The lowest drum of a pipette's volume counter turns with the volume screw: one turn is 1 µL. It must show steps of 0.05 µL or finer, and once a turn move the next drum on through a pinion. Heights are from the cage floor on which it runs.

- Screw: 8 mm across, with a keyway 2 mm wide whose floor is 3.1 mm from the axis. It slides 15 mm through the drum while turning it.
- Next drum: starts at 5.4 mm.
- Pinion: axis 9.8 mm from the screw's, eight teeth, tip radius 3.4 mm. Every second tooth is long and reaches down to 3.3 mm; the others start at 4.7 mm. Each turn must advance it by two teeth, and it must be blocked in between.
- Window: 8.1 mm from the axis. The cage is 15.4 mm wide.

Dry running, light loads, 20,000 a year.

Dry sliding on a steel screw and small teeth suit moulded acetal.

The drum is 15 mm across, which leaves 0.6 mm to the window. Fifty marks give 1 / 50 = 0.02 µL each, and they stand π × 15 / 50 = 0.94 mm apart, far enough to read. Each mark runs out into a smaller step at the drum's foot, so the mould draws off downward without an undercut.

In the 8.2 mm bore, a key 1.85 mm wide and 3 mm high follows the screw's keyway with 0.075 mm of clearance a side. The screw can slide, yet the reading hardly lags.

On top, two teeth stand 18° apart with a notch in the rim between them. Once a turn they catch the pinion, and the notch lets one long tooth swing through. Everywhere else the long teeth ride on the full rim, which reaches 4.3 mm high, and the pinion can't turn.

CAD program (CadQuery, mm):

```python
"""Fine ring."""

import cadquery as cq

KEY_W, KEY_H, KEY_R = 2, 3, 3.1
RING_R = 7.5
RING_ROOT = 6.2
RING_PITCH = 5.4
CARRIED = 18


def teeth(z, height, tip, width, count, start=0, step=18):
    """Round-tipped counter teeth."""
    return (
        cq.Workplane("XY", origin=(0, 0, z))
        .polarArray(tip - 1.2, start, step, count, fill=False)
        .slot2D(2.4, width)
        .extrude(height)
    )


def counter_ring(ticks):
    """A digit drum. Two teeth and a notch on top carry once a turn."""
    ring = (
        cq.Workplane("XZ")
        .polyline([
            (4.1, 0), (RING_ROOT, 0), (RING_ROOT, 1.1), (RING_R, 1.1),
            (RING_R, 4.3), (RING_ROOT, 4.3),
            (RING_ROOT, RING_PITCH - 0.05), (4.15, RING_PITCH - 0.05),
        ])
        .close()
        .revolve(360, (0, 0, 0), (0, 1, 0))
    )
    ring = ring.union(teeth(4.3, 0.9, RING_R - 0.02, 1, 2, CARRIED - 9))
    notch = (
        cq.Workplane("XY", origin=(0, 0, 3.1))
        .polyline([
            (RING_ROOT + 0.02, -0.5), (RING_R + 0.1, -0.72),
            (RING_R + 0.1, 0.72), (RING_ROOT + 0.02, 0.5),
        ])
        .close()
        .extrude(2.9)
        .rotate((0, 0, 0), (0, 0, 1), CARRIED)
    )
    marks = (
        cq.Workplane("XY", origin=(0, 0, 1.1))
        .polarArray(RING_R, 0, 360, ticks)
        .rect(0.4, 0.3)
        .extrude(0.9)
    )
    return ring.cut(notch).cut(marks)


key = (
    cq.Workplane("XY")
    .box(1.5, KEY_W - 0.15, KEY_H, centered=(False, True, False))
    .edges("|X and >Z")
    .fillet(0.9)
    .translate((KEY_R + 0.1, 0, 0))
)

ring = counter_ring(50)  # 0.02 microlitres a tick

result = ring.union(key)
```
